To tighten the two belts of a pump drive, an M8 screw pushes the motor's sliding plate away from the pump, and a fixed point on the steel pump plate has to hold that screw; 200 drives are built a year. On the line from the pump's axis to the motor's, the pump plate ends at 140 mm, the sliding plate's upright tongue moves between 141 and 166 mm, and the screw's axis lies 16 mm above the pump plate; the Ø107 pulley turns about the pump's axis, and the belts' inner faces run 90.6 mm apart, one on each side of the line. Reckon with 680 N on the screw, twice the belts' pull at the motor's 17 N·m peak on a 50 mm radius, in a dry place under a guard.

All the screw needs is a threaded block on the pump plate, so the lug is a piece of S235 flat bar, sawn to 12 × 30 × 26 mm, tapped M8 and welded on. Mild steel welds readily to the plate and is powder-coated with it, the thread plugged.

The screw pushes 16 mm above the weld, which makes 680 N × 16 mm = 10,900 N·mm. Across the 30 × 12 mm foot that gives 10,900 / 720 = 15 MPa, far below the 235 MPa at which the steel yields. The 12 mm thickness also gives the M8 thread one and a half diameters of grip.

It stands 122 to 134 mm from the pump's axis. That leaves 6 mm of plate in front for the weld, and 7 mm to the tongue when the motor is slid right in. At 30 mm wide it keeps 30 mm from either belt.

CAD program (CadQuery, mm):

```python
"""Jack lug. x = 0 lies 128 mm from the pump's axis, with x toward the motor; z = 0 is the top of the pump plate."""

import cadquery as cq

JACK_LUG = (12, 30, 26)
JACK_Z = 16

lug = (
    cq.Workplane("XY")
    .box(*JACK_LUG, centered=(True, True, False))
    .faces(">X")
    .workplane(origin=(0, 0, JACK_Z))
    .hole(2 * 4)  # M8
)

result = lug
```
